This part ties a robot arm's round column to a machine stand. Take the stand's surface as z = 0 and the column's axis as centre. The stand has M10 threads at (±100, ±100) and (0, ±100) mm and 6 mm dowel holes at (±86, ±86). The column's foot is a ring of 148 mm outside and 120 mm inside diameter, and stands at z = 13.5. It has eight M5 threads on a 136 mm circle, the first at 22.5°, each taking 10 mm of screw, and a 5 mm dowel at (0, 68) that projects 6 mm. A seal in the foot, between 123 and 127 mm diameter, needs a flat face.

When the arm's brakes close, up to 357 Nm tilts or twists the column in any direction. Two people lift the arm, so weight counts. Coolant mist is about, and hands touch the edges. We need 300 a year.

The plate spreads a tilting moment from a 136 mm screw circle to bolts further out. I mill it from 15 mm 6061-T6 precision plate, whose faces can stay as sold. It is 228 mm square, which leaves 14 mm from bolt centre to edge, enough for an M10 washer.

The worst case for the plate is one corner bolt taking a diagonal tilt alone. The foot's far rim presses the plate onto the stand 74 mm from the axis, and the bolt stands 141 mm out on the other side: 357 / 0.215 = 1.66 kN. Its lever to the screw circle is 73 mm, so a strip 50 mm wide and 13.5 mm thick sees about 80 MPa, well below yield.

A seat 148.2 mm across and 1.5 mm deep locates the column, and a slip hole takes its dowel. The M5 heads sink 7.5 mm into the underside, with 6 mm of metal above them. Inside the foot the plate carries little, so a 120 mm pocket goes down to a 4 mm floor and saves 0.29 kg. Outer edges are broken by 0.5 mm, and the mouths of seat and holes in the top and bottom faces by 0.3 mm. The hole mouths in the seat and the pocket's rim are drawn sharp; they must be deburred, so that the foot lies flat.

The part in build123d (millimetres):

```python
"""Base plate."""

import math
from functools import cache
from build123d import *

CLEAR = {2: 2.4, 2.5: 2.9, 3: 3.4, 4: 4.5, 5: 5.5, 6: 6.6}
SINK = {2.5: 5, 3: 6, 4: 8, 5: 9.5}
LEAD = 0.5  # lead-in chamfer
EDGE = 0.3  # broken edge
SNUG = 0.02
BASE_PIN = (5, 12)
PIN_PLAY, PIN_ROOM = 0.1, 1.5
PLATE_W, PLATE_T, PLATE_CORNER = 228, 15, 12
BOLT_PITCH, BOLT_HOLE = 200, 11  # M10 into the machine bed
DOWEL_PITCH, DOWEL_HOLE = 172, 6
PLATE_SEAT, PLATE_POCKET_D, PLATE_POCKET = 1.5, 120, 11
PEDESTAL_D = 148
PLATE_SEAT_D = PEDESTAL_D + 0.2
PEDESTAL_SCREW = 5
PEDESTAL_SCREWS = 8
PEDESTAL_CIRCLE = 136
PEDESTAL_GRIP = 6  # metal under those screws' heads
PEDESTAL_FOOT = PLATE_T - PLATE_SEAT
PEDESTAL_ANGLES = [(k + 0.5) * 360 / PEDESTAL_SCREWS for k in range(PEDESTAL_SCREWS)]


def chamfered(outline):
    """Corners (r, z); a third number breaks that corner by so much."""
    points = []
    for k, (r, z, *size) in enumerate(outline):
        for r1, z1, *_ in (outline[k - 1], outline[(k + 1) % len(outline)]) if size else ():
            share = size[0] / math.hypot(r1 - r, z1 - z)
            points.append((r + (r1 - r) * share, z + (z1 - z) * share))
        if not size:
            points.append((r, z))
    return points


def section(outline, plane=Plane.XY):
    """The half section of a piece that is round about the plane's z."""
    with BuildSketch(Plane(plane.origin, plane.x_dir, -plane.y_dir)) as sketch:
        with BuildLine():
            Polyline(*chamfered(outline), close=True)
        make_face()
    return sketch.sketch


def band(bore, d, z0, z1, edge=0):
    """Outline of a plain ring."""
    return [(r, z, edge) if edge and r else (r, z) for r, z in ((bore / 2, z0), (d / 2, z0), (d / 2, z1), (bore / 2, z1))]


def around(circle, angles, z=0, down=False):
    """Places on a bolt circle, facing +z or -z."""
    return [Rot(0, 0, angle) * Pos(circle / 2, 0, z) * Rot(180 * down, 0, 0) for angle in angles]


def pin_depth(pin):
    return pin[1] / 2 + PIN_ROOM


def pin_hole(pin, pressed=False):
    """A blind dowel hole below z = 0: reamed to grip the pin, or drilled to slip over it."""
    return make_ring(0, pin[0] - SNUG if pressed else pin[0] + PIN_PLAY, -pin_depth(pin), 0)


def base_pin(z, down=False):
    return around(PEDESTAL_CIRCLE, [90], z, down)[0]


@cache
def make_base_plate():
    with BuildPart() as plate:
        with BuildSketch():
            RectangleRounded(PLATE_W, PLATE_W, PLATE_CORNER)
        extrude(amount=PLATE_T)
        chamfer(plate.edges().filter_by(Plane.XY), LEAD)
        revolve(section([(0, PLATE_T), (PLATE_SEAT_D / 2, PLATE_T), (PLATE_SEAT_D / 2, PEDESTAL_FOOT), (PLATE_POCKET_D / 2, PEDESTAL_FOOT),
                         (PLATE_POCKET_D / 2, PLATE_T - PLATE_POCKET), (0, PLATE_T - PLATE_POCKET)]), Axis.Z, mode=Mode.SUBTRACT)
        with GridLocations(BOLT_PITCH, BOLT_PITCH, 2, 2):
            Hole(BOLT_HOLE / 2)
        with GridLocations(DOWEL_PITCH, DOWEL_PITCH, 2, 2):
            Hole(DOWEL_HOLE / 2)
        with GridLocations(0, BOLT_PITCH, 1, 2):
            Hole(BOLT_HOLE / 2)
        with Locations(*around(PEDESTAL_CIRCLE, PEDESTAL_ANGLES, down=True)):
            CounterBoreHole(CLEAR[PEDESTAL_SCREW] / 2, SINK[PEDESTAL_SCREW] / 2, PEDESTAL_FOOT - PEDESTAL_GRIP)
        faces = plate.faces().sort_by(Axis.Z)
        chamfer([edge for face in (faces[0], faces[-1]) for mouth in face.inner_wires() for edge in mouth.edges()], EDGE)
        with Locations(base_pin(PEDESTAL_FOOT)):
            add(pin_hole(BASE_PIN), mode=Mode.SUBTRACT)
    return plate.part


@cache
def make_ring(bore, d, z0, z1, edge=0):
    with BuildPart() as ring:
        revolve(section(band(bore, d, z0, z1, edge)), Axis.Z)
    return ring.part


result = make_base_plate()
```
